Design the large gear that turns the input sleeve of a robot's hollow main reducer, 1,500 a year. Heights count from the sleeve's top face. The sleeve ends in a 180 mm spigot, 14 high, with a 114 mm hole, and has six M8 threads on a 156 mm circle. A motor pinion of module 2.5 with 24 teeth runs 170 mm off the axis, its teeth from 1 below the face to 23 above. It delivers 75 N m at peak, and the gear turns at about 720 rpm in grease. A fixed cable pipe passes through the middle. It carries a ball bearing of 100 × 125 × 13 that stands on the sleeve's face and must centre the pipe from the gear; above the bearing the pipe is 106 across. A fixed roof lies 26 above the face.

The centre distance fixes the teeth: 2 × 170 / 2.5 - 24 = 112. I make them 22 wide, so the pinion overhangs by 1 at each end and 4 remain under the roof.

At peak the tooth force is 75 / 0.030 = 2,500 N. With a form factor of 0.45 that bends a tooth at 2,500 / (22 × 2.5 × 0.45) = 101 MPa, which is light for case-hardened 16MnCr5. The blank is turned, then hobbed and hardened. Hardening can warp a ring of this size by a tenth of a millimetre or more, so the two seats and the face between them keep some stock for hard turning afterwards, and the teeth some for grinding true to the seats.

The sleeve centres the gear and the gear centres the pipe, so both seats are in its bore. A 4 mm deep skirt, 180 inside and 200 outside, drops over the sleeve's spigot. Above it a 125 bore, 13 deep, holds the bearing's outer ring between a 118 lip and the sleeve's face. The lip clears the pipe by 6.

Six M8 screws sit in counterbores 9 deep, so no head stands up toward the roof. Each carries about 350 / (6 × 0.078) = 750 N of the drive.

CAD program (CadQuery, mm):

```python
"""Centre gear. Its axis is z, which points up toward the roof; the sleeve's top face lies at z = 302."""

import math
import cadquery as cq

BACKLASH = 0.04  # of the module, taken off each gear's teeth
EDGE_BREAK = 0.5

MODULE, TEETH, START, END = 2.5, 112, 302, 324
SLEEVE_TOP = 180  # the centre gear is piloted on the reducer's input sleeve


def polar(radius, angle):
    return (radius * math.cos(math.radians(angle)), radius * math.sin(math.radians(angle)))


def half_tooth(module, teeth, radius):
    """Half the angle that a 20 degree involute tooth takes at a radius."""
    involute = lambda a: math.tan(a) - a
    base = module * teeth / 2 * math.cos(math.radians(20))
    return math.degrees((math.pi / 2 - BACKLASH) / teeth + involute(math.radians(20)) - involute(math.acos(min(base / radius, 1))))


def tooth_gaps(module, teeth, start, end):
    """The ring round a gear's teeth; one tooth points along x."""
    pitch = module * teeth / 2
    root, tip = pitch - 1.25 * module, pitch + module + 0.5
    radii = (root, max(root + module / 4, pitch * math.cos(math.radians(20))), pitch, tip)
    halves = [half_tooth(module, teeth, r) for r in radii]
    gaps = cq.Workplane("XY", origin=(0, 0, start)).circle(tip + 5).moveTo(*polar(root, -halves[0]))
    for k in range(teeth):
        middle = 360 * k / teeth
        rise, fall = ([polar(r, middle + side * half) for r, half in zip(radii, halves)] for side in (-1, 1))
        if k:
            gaps = gaps.lineTo(*rise[0])
        gaps = (
            gaps.lineTo(*rise[1])
            .threePointArc(rise[2], rise[3])
            .lineTo(*fall[3])
            .threePointArc(fall[2], fall[1])
            .lineTo(*fall[0])
        )
    return gaps.close().extrude(end - start)


bottom = START - 4
sleeve, tip = SLEEVE_TOP / 2, MODULE * (TEETH + 2) / 2
recess, bore = 125 / 2, 118 / 2

# the section (radius, z), with every proud corner broken
profile = [
    (sleeve + EDGE_BREAK, bottom),
    (sleeve + 10 - EDGE_BREAK, bottom),
    (sleeve + 10, bottom + EDGE_BREAK),
    (sleeve + 10, START),
    (tip - EDGE_BREAK, START),
    (tip, START + EDGE_BREAK),
    (tip, END - EDGE_BREAK),
    (tip - EDGE_BREAK, END),
    (bore + EDGE_BREAK, END),
    (bore, END - EDGE_BREAK),
    (bore, START + 13 + EDGE_BREAK),
    (bore + EDGE_BREAK, START + 13),
    (recess, START + 13),
    (recess, START + EDGE_BREAK),
    (recess + EDGE_BREAK, START),
    (sleeve, START),
    (sleeve, bottom + EDGE_BREAK),
]

# clearance holes, counterbored for M8 socket screws
blank = (
    cq.Workplane("XZ")
    .polyline(profile)
    .close()
    .revolve(360, (0, 0, 0), (0, 1, 0))
    .faces(">Z")
    .workplane(origin=(0, 0, 0))
    .polarArray(78, 0, 360, 6)
    .cboreHole(9, 15, 9)
)

result = blank.cut(tooth_gaps(MODULE, TEETH, START, END))
```
